This is for the levelling linkage of a palletizing robot: a rod with a bearing eye at each end, 1,300 mm between centres, made as two equal pieces joined in the middle. Design the piece. Each eye takes two 40 x 68 x 19 tapered roller bearings, back to back, and must be 70 mm wide. A 72 mm shaft seal, 8 mm wide, closes one side and a pressed cap of the same diameter the other. The eyes' axes must stay parallel, or the bearings run skewed. The rod's middle must stand 55 mm off the line of the eyes, away from the shoulder motor that it passes. At rated load the rod carries 3.4 kN in push and pull, reversing all day in corrosive dust. We need 600 pieces a year.

Two equal halves mean one pattern only about 700 mm long. Each is sand-cast in ductile iron with a cored eye.

The eye is 100 mm across and 70 mm wide. The cup seats are bored in line from one side, with a 6 mm wide shoulder between them, and a 72 mm seat at each face takes the seal or the cap.

The rod's middle lies 55 mm off the line of the eyes, so the load also bends it: 3,400 N × 55 mm = 187 N m. The 46 x 40 mm section there has 10 mm corner radii, which leave it a modulus of about 12,000 mm³, so it sees 16 MPa, plus 2 MPa direct.

The halves meet on milled flanges, 100 x 52 mm and 16 mm thick, with holes for four M10 screws. Screws in clearance holes would let the eyes turn out of line. Two reamed 8 mm dowel holes, 70 mm apart, fix them.

CAD program (FreeCAD, mm):

```python
"""Rear rod half."""

import FreeCAD as App
import Part
from FreeCAD import Vector
from math import cos, radians, sin, tan

LOWER_L = 1300
DRAFT = 1.5
STOCK = 3
LEAD = 0.8
CUP_FIT = 0.04
CLEAR = {3: 3.4, 4: 4.5, 5: 5.5, 6: 6.6, 8: 9, 10: 11, 12: 13.5, 16: 17.5, 20: 22}
OUTER, WIDTH, SEAL, SEAL_W, SHOULDER, INSET = 68, 19, 72, 8, 61, 13  # 32008, seal 50 x 72 x 8
EYE_HALF = 35
EYE_R = 50
REAR_ROD_ROWS = [(0, -36, 40, -22, 22, 10), (60, -14, 62, -22, 22, 10), (110, 8, 74, -21, 21, 10), (165, 27, 81, -20, 20, 10),
                 (240, 32, 82, -20, 20, 10), (640, 32, 78, -20, 20, 10)]
REAR_BOW, ROD_FLANGE_W, ROD_FLANGE_H, ROD_FLANGE_T = 55, 100, 52, 16
SMALL_DOWEL, ROD_DOWEL_SPAN = (8, 24), 70

X, Z = Vector(1, 0, 0), Vector(0, 0, 1)


def polar(r, angle):
    return r * cos(radians(angle)), r * sin(radians(angle))


def ring_of(count, circle, first=0):
    return [polar(circle / 2, first + 360 * k / count) for k in range(count)]


def four(x, y):
    return [(x, y), (-x, y), (-x, -y), (x, -y)]


def lean(height):
    return abs(height) * tan(radians(DRAFT))


def rim(corners):
    """The lines and arcs of a closed figure through corners (x, y) or (x, y, radius)."""
    points, ends = [Vector(c[0], c[1], 0) for c in corners], []
    for k, (p, corner) in enumerate(zip(points, corners)):
        r = corner[2] if len(corner) > 2 else 0
        if not r:
            ends.append([p])
            continue
        back = (points[k - 1] - p).normalize()
        on = (points[(k + 1) % len(points)] - p).normalize()
        half = back.getAngle(on) / 2
        middle = (back + on).normalize()
        ends.append([p + back * (r / tan(half)), p + middle * (r / sin(half) - r), p + on * (r / tan(half))])
    edges = []
    for here, there in zip(ends, ends[1:] + ends[:1]):
        if len(here) > 1:
            edges.append(Part.Arc(*here).toShape())
        edges.append(Part.LineSegment(here[-1], there[0]).toShape())
    return edges


def oblong(x0, x1, y0, y1, r, z):
    wire = Part.Wire(rim([(x0, y0, r), (x1, y0, r), (x1, y1, r), (x0, y1, r)]))
    wire.translate(Vector(0, 0, z))
    return wire


def turned(profile):
    """Revolves a half section of (radius, z) corners about Z."""
    section = Part.Face(Part.Wire(rim(profile)))
    section.rotate(Vector(0, 0, 0), X, 90)
    return section.revolve(Vector(0, 0, 0), Z, 360)


def boss(r, z0, z1, edge=3):
    """A cast round, drafted both ways from z = 0, which is its parting."""
    return turned([(0, z0), (r - lean(z0), z0, edge), (r, 0), (r - lean(z1), z1, edge), (0, z1)])


def slab(x0, x1, y0, y1, r, half, edge):
    """A cast plate, drafted both ways from z = 0, with rounded rims."""
    d = lean(half)
    sections = [oblong(x0 + d, x1 - d, y0 + d, y1 - d, r - d, -half),
                oblong(x0, x1, y0, y1, r, 0),
                oblong(x0 + d, x1 - d, y0 + d, y1 - d, r - d, half)]
    plate = Part.makeLoft(sections, True, True)
    return plate.makeFillet(edge, [e for e in plate.Edges if abs(e.CenterOfMass.z) > half - 0.1])


def row_at(rows, x):
    """The row at x, on curves that pass through the given rows and never overshoot them."""
    rates = [[(v - u) / (b[0] - a[0]) for u, v in zip(a, b)] for a, b in zip(rows, rows[1:])]
    slopes = [rates[0], *([2 * p * q / (p + q) if p * q > 0 else 0 for p, q in zip(a, b)] for a, b in zip(rates, rates[1:])), rates[-1]]
    k = max(i for i, row in enumerate(rows[:-1]) if row[0] <= x)
    h = rows[k + 1][0] - rows[k][0]
    t = (x - rows[k][0]) / h
    return [(1 + 2 * t) * (1 - t) ** 2 * a + t * (1 - t) ** 2 * h * p + t * t * (3 - 2 * t) * b + t * t * (t - 1) * h * q
            for a, b, p, q in zip(rows[k], rows[k + 1], slopes[k], slopes[k + 1])]


def lofted(rows, step=45):
    """A smooth cast limb along X, drafted from z = 0."""
    x0, x1 = rows[0][0], rows[-1][0]
    count, sections = round((x1 - x0) / step), []
    for k in range(count + 1):
        x, y0, y1, z0, z1, r = row_at(rows, x0 + (x1 - x0) * k / count)
        corners = [(y1, 0), (y1 - lean(z1), z1, r), (y0 + lean(z1), z1, r), (y0, 0), (y0 + lean(z0), z0, r), (y1 - lean(z0), z0, r)]
        blends = []
        for e in rim(corners):
            first, last = e.FirstParameter, e.LastParameter
            start, end, reach = e.valueAt(first), e.valueAt(last), e.Length * 0.35
            poles = [start, start + e.tangentAt(first) * reach, end - e.tangentAt(last) * reach, end]
            curve = Part.BezierCurve()
            curve.setPoles([Vector(x, p.x, p.y) for p in poles])
            blends.append(curve.toShape())
        sections.append(Part.Wire(blends))
    return Part.makeLoft(sections, True, False, False, 8)


def bored(place, way, d, depth, lead=0):
    """The metal of a round hole that goes in against way, with a chamfer at its mouth."""
    r = d / 2
    mouth = [(0, 1), (r + lead, 1), (r + lead, 0), (r, -lead)] if lead else [(0, 1), (r, 1)]
    tool = turned([*mouth, (r, -depth), (0, -depth)])
    return tool.transformed(App.Placement(place, App.Rotation(Z, way)).toMatrix())


def slotted(x, y0, y1, d, z0, z1):
    """The metal of an upright slot, milled from y0 to y1 with a cutter of diameter d."""
    r = d / 2
    a, b = Vector(x + r, y0, z0), Vector(x + r, y1, z0)
    c, e = Vector(x - r, y1, z0), Vector(x - r, y0, z0)
    path = Part.Wire([Part.LineSegment(a, b).toShape(),
                      Part.Arc(b, Vector(x, y1 + r, z0), c).toShape(),
                      Part.LineSegment(c, e).toShape(),
                      Part.Arc(e, Vector(x, y0 - r, z0), a).toShape()])
    return Part.Face(path).extrude(Vector(0, 0, z1 - z0))


def eye_cuts():
    """Both faces of a bearing eye, with a seal seat and a cup seat in each and a shoulder between the cups."""
    cuts = [bored(Vector(0, 0, EYE_HALF), Z, SHOULDER, 2 * EYE_HALF + 1)]
    for way in (Z, -Z):
        face = way * EYE_HALF
        cuts += [Part.makeCylinder(EYE_R + 1, STOCK + 2, face, way),
                 bored(face, way, OUTER - CUP_FIT, INSET + WIDTH),
                 bored(face, way, SEAL, SEAL_W + 2, LEAD)]
    return cuts


ROD_SCREWS, ROD_DOWELS = four(39, 13), ring_of(2, ROD_DOWEL_SPAN)


def rod_half_cuts(length, bow):
    """A levelling rod is two like halves, bolted flange to flange on two dowels, which keep its eyes parallel."""
    back = length - ROD_FLANGE_T - 6
    z0, z1 = -ROD_FLANGE_H / 2 - 1, ROD_FLANGE_H / 2 + 2
    return [*eye_cuts(),
            slotted(back, bow + 29.5, bow + 60, 12, z0, z1),  # nut faces
            slotted(back, bow - 60, bow - 29.5, 12, z0, z1),
            slotted(length + 10, bow - 64, bow + 64, 20, z0, z1)]  # joint face


def rod_half_holes(length, bow):
    screws = [bored(Vector(length, bow + y, z), X, CLEAR[10], ROD_FLANGE_T + 1) for y, z in ROD_SCREWS]
    dowels = [bored(Vector(length, bow + y, z), X, SMALL_DOWEL[0], ROD_FLANGE_T + 1, 0.5) for y, z in ROD_DOWELS]
    return screws + dowels


def tooling(rows):
    """Through holes by which a casting is screwed to its milling fixture"""
    return [bored(Vector(x, sum(row_at(rows, x)[1:3]) // 2, 22), Z, CLEAR[6], 45) for x in (80, rows[-1][0] - 45)]


def rod_half_body(rows, length, bow):
    limb = lofted(rows, step=30)
    body = limb.fuse(boss(EYE_R, -EYE_HALF - STOCK, EYE_HALF + STOCK, 6))
    # the seam between the limb and the eye
    top = rows[0][4] + 2
    seam = [e for e in body.Edges
            if abs(e.CenterOfMass.z) > 0.1 and all(v.X < EYE_R + 1 and abs(v.Z) < top for v in e.Vertexes)]
    body = body.makeFillet(8, seam)
    flange = slab(length - ROD_FLANGE_T - 2, length + STOCK, bow - ROD_FLANGE_W / 2, bow + ROD_FLANGE_W / 2, 5, ROD_FLANGE_H / 2, 3)
    return body.fuse(flange)


part = rod_half_body(REAR_ROD_ROWS, LOWER_L / 2, REAR_BOW)
part = part.cut(tooling(REAR_ROD_ROWS) + rod_half_cuts(LOWER_L / 2, REAR_BOW) + rod_half_holes(LOWER_L / 2, REAR_BOW))

result = part.removeSplitter()
Part.show(result)
```
